- This piece lies between a drone's battery and the flat wall that stops it in a crash.
- Datum: centre of the battery's front face, which is 35 mm wide and 30 mm high, with upright edges rounded to 3 mm and level ones to 2 mm.
- The wall is flat and parallel to that face, 36 mm wide, and reaches at least 14.5 mm above and below the datum.
- The battery may sit up to 5 mm from the wall; a strap pulls it forward.
- Worst case: a 148 g battery arriving at 5 m/s, taken as 185 N.
- The battery slides in and out at every change, so the piece has to stay on the wall.
- Dry use, parked cars up to 60 °C.
- Quantity: 250 a year.

The pad has to spread 185 N over the battery's soft front, so it covers nearly all of it: 34 x 28 mm, with 3 mm corners. Between its rounded edges the battery is flat over 29 x 26 mm, which gives 185 / 754 = 0.25 MPa.

I choose closed-cell EVA foam of 60 kg/m³, 3 mm thick. It evens out the contact but does not absorb the whole crash. Even squeezed flat at 185 N it would take 0.56 J of the battery's 1.85 J, and the rest must go into the structure and the ground.

A flat outline cut from sheet by laser needs no die, which suits 250 a year. Both faces stay plain, so the whole back can be glued to the wall. How the foam recovers after storage at 60 °C is still to be tested.

CAD program (build123d, mm):

```python
"""Battery pad. Closed-cell EVA foam of 60 kg/m3 on the wall, over nearly all of the battery's front.
Drawn lying flat: the origin is the datum, x points down, y runs across the battery and z points to the wall."""

from build123d import *

FOAM, FOAM_R = (28, 34, 3), 3

with BuildPart() as pad:
    with BuildSketch():
        RectangleRounded(FOAM[0], FOAM[1], FOAM_R)
    extrude(amount=FOAM[2])

result = pad.part
```
